Pipettes on an automated laboratory deck need somewhere to empty waste liquid. The vessel must hold 0.5 litres, lift out by hand and be rinsed.

Datum: deck surface, at the left face of the neighbouring tip bin. Distances run leftward from the bin, and rearward from the front locating pin.

- Three 4 mm pins stand 7 mm out of the deck and keep the vessel in place. They are at 24 left, 0 rear; 24 left, 159 rear; and 47 left, 108 rear.
- The bin's upright wall keeps it in place on the right. The wall is taller than the vessel may be.
- Moving tools pass 103 mm above the deck.
- Eight tips in a row, 63 mm from first to last, front to rear, must empty into it together.
- Contents: buffers, ethanol and bleach solutions.
- 150 a year. No sharp point may stand on the deck.

Ethanol and bleach rule out glued seams and bare metal. Polypropylene withstands both, and moulding makes the trough in one piece. The shape is a plain open box, so a simple two-part mould does, which keeps tooling bearable at 150 a year.

The trough has a single chamber, so it can't keep its contents apart. Bleach gives off chlorine with acid buffers, and forms chloroform with ethanol. A wall across the trough would keep them apart on the deck only: when it is tipped out by hand, both halves would run together. So bleach gets the trough to itself. The machine's instructions must have the trough emptied and rinsed before bleach goes in, and again before anything else follows it. As the machine fills the trough by itself, the designer of its control software is asked to have a run stop at both points, until the user confirms that this is done.

The foot is 41.5 x 153 mm, with 1 mm to each pin. The walls lean out by 1° so that the part leaves the mould. Over 98.8 mm of height that adds 1.7 mm a side, and still leaves 0.8 mm to the bin's wall at the rim. The tools pass 4 mm above.

Walls and floor are 2 mm thick throughout, which lets the part cool evenly. The inside holds 0.57 litres to the brim, so 0.5 litres leaves some freeboard. The mouth is 152 mm long inside, ample for a 63 mm row of tips.

The floor's edge is rounded 3 mm outside and 1 mm inside, for rinsing. The gate belongs on the rear rim: on the floor its scar would make the trough rock.

The part in FreeCAD (millimetres):

```python
"""Waste trough, in the machine's frame: x runs to the right, y to the rear and z up.

The deck's surface is at z = 160.23, the tip bin's left face at x = 154 and the front pin's axis at y = -228.
"""

import math
import FreeCAD as App
import Part
from FreeCAD import Vector

DRAFT = 1  # degrees, on mouldings
PLATE_10 = 9.53
PLATE_13 = 12.7
BASE_Z = 82
PILLAR_H = 56
BASE_TOP = BASE_Z + PLATE_13
DECK_LOW = BASE_TOP + PILLAR_H
DECK_Z = DECK_LOW + PLATE_10
TROUGH_X = (110, 151.5)
TROUGH_Y = (-225, -72)
TROUGH_TOP = 259


def outline(x0, x1, y0, y1, r, z):
    """A rectangular wire with rounded corners at height z."""
    up = Vector(0, 0, 1)
    return Part.Wire([
        Part.makeLine(Vector(x0 + r, y0, z), Vector(x1 - r, y0, z)),
        Part.makeCircle(r, Vector(x1 - r, y0 + r, z), up, 270, 360),
        Part.makeLine(Vector(x1, y0 + r, z), Vector(x1, y1 - r, z)),
        Part.makeCircle(r, Vector(x1 - r, y1 - r, z), up, 0, 90),
        Part.makeLine(Vector(x1 - r, y1, z), Vector(x0 + r, y1, z)),
        Part.makeCircle(r, Vector(x0 + r, y1 - r, z), up, 90, 180),
        Part.makeLine(Vector(x0, y1 - r, z), Vector(x0, y0 + r, z)),
        Part.makeCircle(r, Vector(x0 + r, y0 + r, z), up, 180, 270),
    ])


def trough_body(inset=0):
    (x0, x1), (y0, y1) = TROUGH_X, TROUGH_Y
    low = DECK_Z + inset
    flare = (TROUGH_TOP - low) * math.tan(math.radians(DRAFT))
    bottom = outline(x0 + inset, x1 - inset, y0 + inset, y1 - inset, 4 - inset, low)
    grow = flare - inset
    top = outline(x0 - grow, x1 + grow, y0 - grow, y1 + grow, 4 + grow, TROUGH_TOP)
    body = Part.makeLoft([bottom, top], True, True)
    edges = [e for e in body.Edges if abs(e.CenterOfMass.z - low) < 0.01]
    return body.makeFillet(3 - inset, edges)


def make_waste_trough():
    outer, inner = trough_body(), trough_body(2)
    return outer.cut(inner)


result = make_waste_trough()
Part.show(result)
```
